- Lower cover at the left end of an oven. It carries a sheet-metal niche through which service staff reach the control cabinet, and comes off outward together with it.
- Datum: the cover's middle, the floor, and the frame's end face.
- Two 6 mm pegs stand 18 mm out of the frame at ±409 mm, 300 mm up.
- The cover above is 845 mm wide. Its face is 61.5 mm out from the frame and its lower edge 803 mm up, with a flange 28 mm deep. Both faces are to be flush.
- The niche measures 456 x 386 mm inside, is centred 495 mm up and ends 220 mm behind the face. Its walls are 1.5 mm steel and it weighs 6.5 kg.
- A key lock with a 19 mm barrel sits in the middle, 754 mm up, and turns behind the upper cover's flange.
- Leave room for shoes. 40 a year.

Forty a year calls for laser cutting and bending, not a press tool. The cover is 1.5 mm DC01, powder coated once the niche is welded in.

The opening is exactly the niche's inside, 456 x 386 mm. The niche's walls butt against the back of the sheet around it, so their edges are hidden and nothing narrows the way in.

The cutout leaves 194.5 mm of face on each side and 113 mm above. Deep side flanges make up for the lost sheet: they go back 61.5 mm to the frame and end in 24 mm lips, which hold the peg holes. Cover and niche together weigh about 13 kg, or 64 N a peg.

The holes are 6.4 mm and sit 0.2 mm low, so their upper edges rest on the pegs at the right height. One lock then holds the top, 2 mm below the upper cover.

Under 225 mm the face slopes in by 40 mm for shoes.

CAD program (OpenSCAD, mm):

```openscad
// Niche cover.

$fn = 96;

HALF = 1430;
HEM = 110;  // the skirt's lower edge
CREASE = 225;  // the skirt's upper edge
SHEET = 1.5;  // covers' thickness
LIP = 24;  // their return lips
FRAME_END = HALF - SHEET;
STRUT_FRONT = -390;
LOCK_BARREL = 19;
PEG = 6;
PEG_Z = 300;
END_FACE = 1490;
END_FRONT = STRUT_FRONT;
END_BACK = 455;
END_SEAM = 803;
END_TUCK = 40;
END_PEG_Y = 409;
END_LOCK_Z = 754;
NICHE = [456, 386];
NICHE_Z = 495;
SIDES = [-1, 1];
EPS = 0.01;

// Unit normal to the left of the way from a to b.
function left(a, b) = [a.y - b.y, b.x - a.x] / norm(b - a);

// Points of an arc of radius r at corner p, between edges with left normals m and n.
function bend_arc(p, m, n, r, steps = $fn / 8) =
    let (
        centre = p + (m + n) * (2 * SHEET) / (1 + m * n),
        start = atan2(m.y, m.x),
        turn = atan2(m.x * n.y - m.y * n.x, m * n)
    )
    [for (i = [0:steps]) let (a = start + turn * i / steps) centre - r * [cos(a), sin(a)]];

// One skin of a folded sheet, with bends of radius r.
function skin(path, r) =
    let (last = len(path) - 1, shift = 2 * SHEET - r)
    concat(
        [path[0] + shift * left(path[0], path[1])],
        [for (k = [1:last - 1])
            each bend_arc(path[k], left(path[k - 1], path[k]), left(path[k], path[k + 1]), r)],
        [path[last] + shift * left(path[last - 1], path[last])]
    );

// Sheet bent along a path that turns left, its metal to the left of it; the inside radius is one thickness.
module fold(path) {
    near = skin(path, 2 * SHEET);
    far = skin(path, SHEET);
    polygon(concat(near, [for (i = [len(far) - 1:-1:0]) far[i]]));
}

// A lift-off panel, its face on y = 0: top flange, tucked-in skirt, side flanges with lips for the pegs, and the lock's hole.
module skirted(width, top, depth, tuck, peg_x, lock_z) {
    half = width / 2;
    bend = 2 * SHEET;

    difference() {
        union() {
            rotate([90, 0, 90])
                linear_extrude(2 * (half - bend), center = true)
                    fold([[LIP, top], [0, top], [0, CREASE], [tuck, HEM]]);

            translate([0, 0, CREASE + 1])
                linear_extrude(top - bend - CREASE - 1)
                    fold([[LIP - half, depth], [-half, depth], [-half, 0],
                          [half, 0], [half, depth], [half - LIP, depth]]);

            for (s = SIDES)
                translate([s * (half - SHEET / 2), 0, 0])
                    rotate([90, 0, 90])
                        linear_extrude(SHEET, center = true)
                            polygon([
                                [bend, CREASE + 1 + EPS],
                                [bend, CREASE - 8],
                                [min(tuck, depth - bend - 2), HEM + 2],
                                [depth - bend, HEM + 2],
                                [depth - bend, CREASE + 1 + EPS]
                            ]);
        }

        for (s = SIDES)
            translate([s * peg_x, depth + EPS, PEG_Z - 0.2])
                rotate([90, 0, 0])
                    cylinder(d = PEG + 0.4, h = bend + EPS);

        translate([0, 0, lock_z])
            rotate([90, 0, 0])
                cylinder(d = LOCK_BARREL + 0.2, h = 2 * bend, center = true);
    }
}

module pump_cover() {
    skirted(END_BACK - END_FRONT, END_SEAM - 2, END_FACE - FRAME_END, END_TUCK, END_PEG_Y, END_LOCK_Z);
}

difference() {
    pump_cover();

    translate([0, SHEET + EPS, NICHE_Z])
        rotate([90, 0, 0])
            linear_extrude(SHEET + 2 * EPS)
                offset(r = 2) offset(delta = -2)
                    square(NICHE, center = true);
}
```
